Shaft of a 15 kW servo motor. z from the flange face, backward; the tip is at z -58.
- Coupling: 38 k6 x 58, key 10 x 8 x 50, M12 centre thread. 280 N·m peak, no side load, up to 6,000 rpm.
- Seal sleeve: bore 40, z 0 to 14, shrunk on from the front.
- Front bearing 45 x 85 x 19 at z 14, from the front.
- Rotor pack: steel sheets and end discs, bore 55, z 39 to 283, shrunk on from the rear.
- Rear bearing 30 x 62 x 16 at z 289, held by a circlip.
- Encoder: blind hollow shaft of 12, its floor at z 321, one M5 screw.
- Rotor mass 19.5 kg. 1,500 a year.

Parts go on from both ends, so the shaft rises in steps to one collar. The collar, 62 across and 4 long, ends at z 39 and stops the rotor pack. In front of it a 54 mm step is the bearing's abutment.

It is turned from bar, and about two fifths of a 65 mm bar becomes chips. A forging would save some of that, but it needs a die and still has to be turned all over. C45 is strong enough: the 33 mm core under the keyway sees 16 x 280,000 / (π x 33³) = 40 MPa. The keyway is milled, and the seats are ground between centres, so they run true to each other.

The core seat is 55.08. That fit drives the rotor without a key, which would unbalance it. At the rear the shaft drops to 37 as an abutment, then to the 30 mm journal with a 1.6 mm circlip groove at z 305, and to the 12 mm stub.

The model, in build123d:

```python
"""Shaft."""

import math
from build123d import *

HALF = 98  # half the width of flange and housing, and the height of the axis
LEAD_IN = 0.5
THREADS = {3: (0.5, 2.5, 3.4), 4: (0.7, 3.3, 4.5), 5: (0.8, 4.2, 5.5), 8: (1.25, 6.8, 9), 12: (1.75, 10.2, 13)}  # pitch, tap drill, clearance
STACK_FROM, STACK_L = 42, 238
STACK_TO = STACK_FROM + STACK_L
CORE_BORE = 55
CORE_SHRINK = 0.08
DISC_T = 3
END_D, END_L, SHOULDER_Z = 38, 58, 0
TIP_Z = SHOULDER_Z - END_L
KEY_W = 10
KEY_H = 8
KEY_L = 50
KEYWAY_DEEP = 5
KEY_Z, KEYWAY_W = TIP_Z + END_L / 2, KEY_W - 0.03  # P9
CENTRE_D, CENTRE_SINK, CENTRE_THREAD = 18, 9.5, 28
SLEEVE_BORE = 40
SLEEVE_SHRINK = 0.04
ABUTMENT_D, COLLAR_D, COLLAR_L, REAR_ABUTMENT_D = 54, 62, 4, 37
JOURNAL_END, STUB_D, STUB_END, STUB_THREAD, STUB_CENTRE_D = 309, 12, 321, 12, 7
FRONT_BEARING, FRONT_BEARING_Z = (45, 85, 19), 14  # 6209
REAR_BEARING, REAR_BEARING_Z = (30, 62, 16), 289  # 6206
JOURNAL_TIGHT = 0.012
CLIP_GROOVE = 28.6
CLIP_SLOT = 1.6
CLIP_Z = REAR_BEARING_Z + REAR_BEARING[2]


def polar(radius, angle):
    return radius * math.cos(math.radians(angle)), radius * math.sin(math.radians(angle))


def slope(angle, length):
    return length * math.tan(math.radians(angle))


def side(angle, distance=HALF):
    """The plane of a side that looks toward that angle: x runs across it, y along the motor."""
    return Plane((*polar(distance, angle), 0), x_dir=(*polar(1, angle + 90), 0), z_dir=(*polar(1, angle), 0))


def section(*points):
    """Half of a round body from (radius, z) points; a third number rounds that corner."""
    with BuildSketch(Plane.XZ) as half:
        with BuildLine():
            Polyline(*[p[:2] for p in points], close=True)
        make_face()
        for p in points:
            if len(p) > 2:
                fillet(half.vertices().sort_by_distance((p[0], p[1], 0))[0], p[2])
    return half.sketch


def drill_depth(size, depth):
    return depth + 3 * THREADS[size][0]


def tapped(size, depth, point=140):
    """What drill and tap take out of a blind hole, from z = 0 down."""
    core, drilled = THREADS[size][1] / 2, drill_depth(size, depth)
    with BuildPart() as hole:
        revolve(section((0, 1), (size / 2, 1), (size / 2, -depth), (core, -depth), (core, -drilled), (0, -drilled - slope(90 - point / 2, core))), Axis.Z)
    return hole.part


def shaft_steps():
    """Diameter, start and end of each step, from the tip to the encoder's stub."""
    disc, bearing = STACK_FROM - DISC_T, FRONT_BEARING_Z + FRONT_BEARING[2]
    ends = [
        (END_D + 0.01, SHOULDER_Z),
        (SLEEVE_BORE + SLEEVE_SHRINK, FRONT_BEARING_Z),
        (FRONT_BEARING[0] + JOURNAL_TIGHT, bearing),
        (ABUTMENT_D, disc - COLLAR_L),
        (COLLAR_D, disc),
        (CORE_BORE + CORE_SHRINK, STACK_TO + DISC_T + 1),
        (REAR_ABUTMENT_D, REAR_BEARING_Z),
        (REAR_BEARING[0] + JOURNAL_TIGHT, JOURNAL_END),
        (STUB_D - 0.02, STUB_END),
    ]
    return [(d, start, end) for (d, end), start in zip(ends, [TIP_Z] + [z for _, z in ends])]


def shaft_outline():
    """Each step has a lead-in at the end from which its part goes on."""
    points = []
    for k, (d, start, end) in enumerate(shaft_steps()):
        edge = {0: 1, 1: 0.3}.get(k, LEAD_IN)
        points += [(d / 2 - edge, start), (d / 2, start + edge), (d / 2, end)] if k < 5 else [(d / 2, start), (d / 2, end - edge), (d / 2 - edge, end)]
    return points


sink = THREADS[12][2] / 2
with BuildPart() as shaft:
    revolve(section((0, TIP_Z), *shaft_outline(), (0, STUB_END)), Axis.Z)
    revolve(section((CLIP_GROOVE / 2, CLIP_Z), (END_D, CLIP_Z), (END_D, CLIP_Z + CLIP_SLOT), (CLIP_GROOVE / 2, CLIP_Z + CLIP_SLOT)), Axis.Z, mode=Mode.SUBTRACT)
    cone = slope(60, CENTRE_D / 2 - sink)
    revolve(section((0, TIP_Z), (CENTRE_D / 2, TIP_Z), (sink, TIP_Z + cone), (sink, TIP_Z + CENTRE_SINK), (0, TIP_Z + CENTRE_SINK + slope(20, sink))), Axis.Z, mode=Mode.SUBTRACT)
    with Locations((0, 0, TIP_Z)):
        add(tapped(12, CENTRE_THREAD), rotation=(180, 0, 0), mode=Mode.SUBTRACT)
    with Locations((0, 0, STUB_END)):
        add(tapped(5, STUB_THREAD), mode=Mode.SUBTRACT)
    revolve(section((0, STUB_END), (STUB_CENTRE_D / 2, STUB_END), (0, STUB_END - slope(60, STUB_CENTRE_D / 2))), Axis.Z, mode=Mode.SUBTRACT)
    with BuildSketch(side(0, END_D / 2 - KEYWAY_DEEP)):
        with Locations((0, KEY_Z)):
            SlotOverall(KEY_L + 0.2, KEYWAY_W, rotation=90)
    extrude(amount=KEY_H, mode=Mode.SUBTRACT)

result = shaft.part
```
